Cables and two air hoses, about 13 mm across when bunched, rise through the middle of a robot's waist and twist ±170° there. A hollow shaft with a 29 mm bore spins round them at up to 2,800 rpm, and they must never touch it. The guide stands still, fixed in the aluminium base. With the base's seat for the reducer as zero, the base has a 27 mm hole running 14 mm down, with a counterbore 34 mm wide and 3 mm deep; a reducer ring with a 29 mm bore then covers that face, and the spinning shaft ends 70 mm above it. The space is closed and greasy. One goes into each of 1,000 robots a year.

Acetal is slippery, unharmed by grease and kind to thin wire insulation, and at 1,000 a year it is cheaper to turn from rod than to mould.

The outside is 27 mm, which leaves 1 mm all round to the spinning bore. With a 2 mm wall the inside is 23 mm, so a 13 mm bundle lies loose and each wire can twist by itself. The tube rises 74 mm and ends 4 mm above the shaft. Cables leaving it therefore bend clear of the moving edge. At the bottom it stands 1 mm out of the base, so they do not meet the edge of the metal hole either. Both mouths are chamfered by 0.5 mm.

The lower end is 27.1 mm, for a light press fit. I do not trust that alone in plastic: a 33.6 mm collar drops into the counterbore, 0.1 mm below the face, and the reducer ring overlaps it by 2.3 mm all round.

The part in FreeCAD (millimetres):

```python
"""Waist tube."""

import FreeCAD as App
import Part
from FreeCAD import Vector

LEAD_IN = 0.5
TUBES = {"waist": (34, 14, 27, 23, 74), "roll": (23, 11, 18, 15, 67)}  # collar, length in the wall, outside, bore, free length
COLLAR_T = 3


def broken(outline, size=LEAD_IN):
    """An anticlockwise (r, z) outline with a lead-in chamfer on each square outside corner."""
    points = [Vector(r, 0, z) for r, z in outline]
    out = []
    for k, here in enumerate(points):
        back = (points[k - 1] - here).normalize()
        on = (points[(k + 1) % len(points)] - here).normalize()
        sharp = back.cross(on).y > 0.99
        out += [here + back * size, here + on * size] if sharp else [here]
    return out


def turned(points):
    """Revolves an outline in the XZ plane about the z axis."""
    section = Part.Face(Part.makePolygon(points + points[:1]))
    return section.revolve(Vector(0, 0, 0), Vector(0, 0, 1), 360)


def tube_outline(axis):
    collar, wall, outside, bore, length = TUBES[axis]
    tight, rim = outside / 2 + 0.05, collar / 2 - 0.2
    return broken([(bore / 2, -wall - 1), (tight, -wall - 1), (tight, -COLLAR_T), (rim, -COLLAR_T), (rim, -0.1), (outside / 2, -0.1), (outside / 2, length), (bore / 2, length)])


axis = "waist"

tube = turned(tube_outline(axis))

result = tube
Part.show(result)
```
